Under the platter of a dividing table, a sealed 35 × 62 × 14 mm ball bearing sits in a 62 mm bore that is open to the machine below, and its inner ring has to be clamped to the turning spindle. The part wanted, 1,500 a year, goes between that ring and a round nut 56 mm across and 6 mm thick, on an M35 × 1.5 spindle that ends 10 mm below the bearing; it may touch the bearing only inside 44 mm diameter, because the seal and the fixed outer ring lie beyond. It passes on up to 900 N along the spindle besides the nut's preload, turns at hand speed, and should shield the bearing from chips and coolant.

Clamping and shielding call for two diameters: a small one that touches only the inner ring, and a large one that covers the bearing. One turned disc gives both. Free-cutting steel is strong enough, since 900 N on about 400 mm² of contact is 2.25 MPa and even 10 kN of preload from the nut would add only 25 MPa, and it is blackened.

The raised collar is 44 mm across and 1 mm high, so the rest of the plate turns 1 mm clear of the outer ring. The rim is 60 mm across and leaves a 1 mm gap all round in the 62 mm bore, narrow enough to keep most chips off the seal.

The plate is 4 mm thick in all, which leaves the last 6 mm of the spindle to the nut. Its 35.1 mm bore slips over the spindle's thread.

The model, in OpenSCAD:

```openscad
// Retaining plate. Its collar clamps the bearing's inner ring; its rim covers the bearing.

$fn = 180;

EDGE = 0.5;
BEARING_RINGS = [44, 55];
NUT_THREAD = [35, 1.5];
KEEPER_D = 60;
KEEPER_T = 4;
KEEPER_COLLAR = 1;

bore = NUT_THREAD[0] + 0.1;
collar = BEARING_RINGS[0];
rim = KEEPER_T - KEEPER_COLLAR;

module plate() {
    rotate_extrude()
        polygon([
            [bore / 2, EDGE],
            [bore / 2 + EDGE, 0],
            [KEEPER_D / 2 - EDGE, 0],
            [KEEPER_D / 2, EDGE],
            [KEEPER_D / 2, rim - EDGE],
            [KEEPER_D / 2 - EDGE, rim],
            [collar / 2, rim],
            [collar / 2, KEEPER_T],
            [bore / 2 + EDGE, KEEPER_T],
            [bore / 2, KEEPER_T - EDGE]
        ]);
}

plate();
```
